Technicians reach a robot's computer through an opening in its white ABS rear cover. The opening needs a removable closure.

- Opening: 158 × 98 mm, centred in a recess of 190.6 × 130.6 mm that is 2 mm deep, with corners of 20.3 mm radius.
- Two pilot holes for 2.9 mm thread-forming screws lie on the horizontal centre line, 174 mm apart.
- A finger dish in the cover reaches under the lower edge.
- The closure must lie flush and match the cover's colour and surface.
- It carries no load beyond a hand's touch.
- Wireless signals should pass.
- 2,000 a year, indoors.

Flush in a 2 mm recess means a flat 2 mm plate, and a flat plate doesn't justify an injection mould at 2,000 a year. I cut it from white ABS sheet on a steel-rule die, outline and holes in one stroke. The same plastic as the cover keeps the colour close and lets radio through.

At 190 × 130 mm with 20 mm corners it has 0.3 mm of gap all round, enough for the die's tolerance. It overlaps the opening by 16 mm on every side, so it can't be pushed in.

Two 3.4 mm holes, 174 mm apart, clear the screws and leave 6.3 mm of sheet to the edge. The plate needs no grip of its own, because the dish in the cover lets a finger under it.

The part in FreeCAD (millimetres):

```python
"""Hatch."""

import FreeCAD as App
import Part
from FreeCAD import Vector

WALL = 3
CLEAR = {3: 3.4, 4: 4.5, 5: 5.5, 6: 6.6}  # ISO 273 medium
HATCH_W = 190
HATCH_H = 130
HATCH_PITCH = 174
SHEET_T = 2
SIDES = (-1, 1)


def holes(shape, points, diameter, depth):
    """Holes that reach depth to both sides of the plane."""
    return shape.cut([Part.makeCylinder(diameter / 2, 2 * depth, Vector(x, y, -depth)) for x, y in points])


part = Part.makeBox(HATCH_W, HATCH_H, SHEET_T, Vector(-HATCH_W / 2, -HATCH_H / 2, 0))
part = part.makeFillet(20, [e for e in part.Edges if e.BoundBox.ZLength > SHEET_T / 2])
part = holes(part, [(s * HATCH_PITCH / 2, 0) for s in SIDES], CLEAR[3], WALL)

result = part
Part.show(result)
```
